An infusion line's syringe connector needs a screw cap that keeps its socket clean and stays on in transport. Gloved fingers must free it with 150 N mm at most. It is used once.

Measured from the connector's mouth face:
- The socket is 4.29 mm at the mouth (4.245 to 4.320 as moulded), tapers 6% and is 8.5 mm deep.
- The hub is 6.5 mm across. A flange 11.8 mm across stands 7.5 mm back.
- Two opposite lugs start at the mouth. They are 7.8 mm across and 1.1 mm thick at the hub, with flanks that slope 25°, and follow a right-hand helix of 5 mm lead.

The connector is rigid clear ABS. The cap's inside may touch liquid for the patient. It is sterilised once by ethylene oxide or gamma and kept at 5 to 40 °C. Output is 20 million caps a year.

To stay on in transport the cap needs friction as well as a thread. A 6% cone inside it, 3.96 mm at the tip, wedges 5.8 mm into the socket and is seal, lock and stop in one. With the slackest sizes (socket 4.320, cone 3.925) it touches 0.75 mm deeper, barely wedging before the rim (0.8 mm clear) meets the flange.

I choose medical PP, injection moulded, because it can stretch off its core. It must be a gamma-stabilised grade, as ordinary PP turns brittle after gamma. The two ridges are rounded and only 0.25 mm high in a 7.9 mm bore: 0.5 / 7.4 = 7% stretch. They still overlap the lugs by 0.2 mm a side, and end 1.3 mm short of the ceiling, where the skirt is stiff.

The cone is hollow, which keeps its wall at 0.8 to 1.1 mm, close to the skirt's. Ten faint ribs and a 10.7 mm bead help the fingers. The gate's pip sits in a recess, level with the cap's end.

CAD program (CadQuery, mm):

```python
"""Female cap. Z runs from its open rim to its closed end; the connector's mouth face stands at CAP_SEAT."""

from math import ceil, radians, tan
import cadquery as cq

TAPER = 0.06
PITCH = 2.5
STARTS = 2
LEAD = PITCH * STARTS
FLANK = tan(radians(25))
CONE_TIP_D = 3.96
MOUTH_D = 4.29
HUB_D = 6.5
HUB_LENGTH = 7.5
LUG_THICK = 1.1
SLOPE = tan(radians(1))  # draft
EDGE_R = 0.3
LEAD_IN = 0.5  # chamfer in the mouths
BURIED = 0.2  # how far a thread's root lies in its wall
CAP_D, CAP_LENGTH, BEAD_D, BEAD_HEIGHT, BEAD_R = 10, 10.4, 10.7, 1.4, 0.6
RECESS_D, RECESS_DEPTH, PIP_D, PIP_TOP_D = 7.6, 1.2, 3.6, 1.2
CAP_RIBS, CAP_RIB_R, CAP_RIB_PROUD = 10, 0.5, 0.1
CAP_GAP = 0.8  # to the flange with the plug seated, so that the slackest Luer cones wedge before the rim lands
CAP_CEILING, CAP_BORE_D = 8.4, 7.9
RIDGE_HEIGHT, RIDGE_WIDTH, RIDGE_R = 0.25, 0.6, 0.1  # a thread on the Luer lead, low and rounded so that it strips off its core
PLUG_BORE_D, PLUG_PRESS = 2.4, 0.02  # a hollow Luer cone that the thread wedges in the socket
PLUG_DEPTH = (MOUTH_D + PLUG_PRESS - CONE_TIP_D) / TAPER
CAP_SEAT = HUB_LENGTH - CAP_GAP  # where the hub's face stands in the cap
RIDGE_END = CAP_SEAT + LEAD_IN
BEAD_START = CAP_LENGTH - BEAD_HEIGHT


def round_corners(sketch, radius, *points):
    """Fillet the vertices of a half section that lie at these points."""
    for x, y in points:
        sketch = sketch.reset().vertices(cq.selectors.NearestToPointSelector((x, y, 0))).fillet(radius)
    return sketch.reset()


def half_section(*points):
    """A closed polygon through these points."""
    return cq.Sketch().polygon([*points, points[0]])


def turned(section):
    """A half section revolved about Z."""
    return cq.Workplane("XZ").placeSketch(section).revolve(360, (0, 0, 0), (0, 1, 0))


def half_turn(crest_d, crest_width, root_d, height, crest_r=0):
    """Half a turn of the lock thread, from +X to -X; the middle of its crest crosses +Y at this height."""
    start, root_width = height - LEAD / 4, crest_width + abs(root_d - crest_d) * FLANK
    path = cq.Wire.makeHelix(LEAD, LEAD / 2, crest_d / 2, center=cq.Vector(0, 0, start))
    crest = [(crest_d / 2, start + crest_width / 2), (crest_d / 2, start - crest_width / 2)]
    section = half_section(*crest, (root_d / 2, start - root_width / 2), (root_d / 2, start + root_width / 2))
    if crest_r:
        section = round_corners(section, crest_r, *crest)
    return cq.Workplane("XZ").placeSketch(section).sweep(path, isFrenet=True)


def cap_thread():
    """Both ridges of the female cap. They bear under the lugs when the cone is wedged, and run out where the skirt can still stretch."""
    crest_d, root_d = CAP_BORE_D - 2 * RIDGE_HEIGHT, CAP_BORE_D + 2 * BURIED
    under_lug = CAP_SEAT - LUG_THICK + (crest_d - HUB_D) / 2 * FLANK
    ridge = half_turn(crest_d, RIDGE_WIDTH, root_d, (under_lug - RIDGE_WIDTH / 2) % PITCH, RIDGE_R).val()
    places = [
        cq.Location(cq.Vector(0, 0, k * PITCH), cq.Vector(0, 0, 1), n * 360 / STARTS)
        for k in range(-1, ceil(RIDGE_END / PITCH) + 1)
        for n in range(STARTS)
    ]
    ridges = cq.Workplane("XY").pushPoints(places).eachpoint(lambda loc: ridge.moved(loc))
    thread = cq.Workplane("XY").union(ridges)
    # Both ends taper into the wall
    outer_r, ramp = CAP_BORE_D / 2 + BURIED / 2, (CAP_BORE_D + BURIED - HUB_D) / 2
    envelope = turned(half_section(
        (outer_r, LEAD_IN), (outer_r, RIDGE_END), (HUB_D / 2, RIDGE_END - ramp), (HUB_D / 2, LEAD_IN + ramp)
    ))
    return thread.intersect(envelope)


recess_floor, plug_end = CAP_LENGTH - RECESS_DEPTH, CAP_SEAT - PLUG_DEPTH

# Skirt, bead and recessed end, with the gate's pip in its middle
recess = [(RECESS_D / 2, CAP_LENGTH), (RECESS_D / 2 - EDGE_R, recess_floor)]
section = half_section(
    (0, 0), (CAP_D / 2, 0), (CAP_D / 2 + BEAD_START * SLOPE, BEAD_START), (BEAD_D / 2, BEAD_START), (BEAD_D / 2, CAP_LENGTH),
    *recess, (PIP_D / 2, recess_floor), (PIP_TOP_D / 2, CAP_LENGTH), (0, CAP_LENGTH)
)
section = round_corners(section, BEAD_R, (BEAD_D / 2, CAP_LENGTH))
section = round_corners(section, EDGE_R, *recess)
cap = turned(section)

# Low ribs for the fingers
rib = cq.Solid.makeCone(CAP_RIB_R, CAP_RIB_R + BEAD_START * SLOPE, BEAD_START)
ribs = (
    cq.Workplane("XY")
    .polarArray(CAP_D / 2 + CAP_RIB_PROUD - CAP_RIB_R, 0, 360, CAP_RIBS)
    .eachpoint(lambda loc: rib.moved(loc))
)
cap = cap.union(ribs)

# The room for the hub, round the hollow cone
plug_length = CAP_CEILING - plug_end
groove = [(CAP_BORE_D / 2, CAP_CEILING), ((CONE_TIP_D + TAPER * plug_length) / 2, CAP_CEILING), (CONE_TIP_D / 2, plug_end)]
room = half_section(
    (0, 0), (CAP_BORE_D / 2 + LEAD_IN, 0), (CAP_BORE_D / 2, LEAD_IN), *groove, (PLUG_BORE_D / 2, plug_end),
    (PLUG_BORE_D / 2 - plug_length * SLOPE, CAP_CEILING), (0, recess_floor)
)
cap = cap.cut(turned(round_corners(room, EDGE_R, *groove)))
cap = cap.union(cap_thread())

result = cap
```
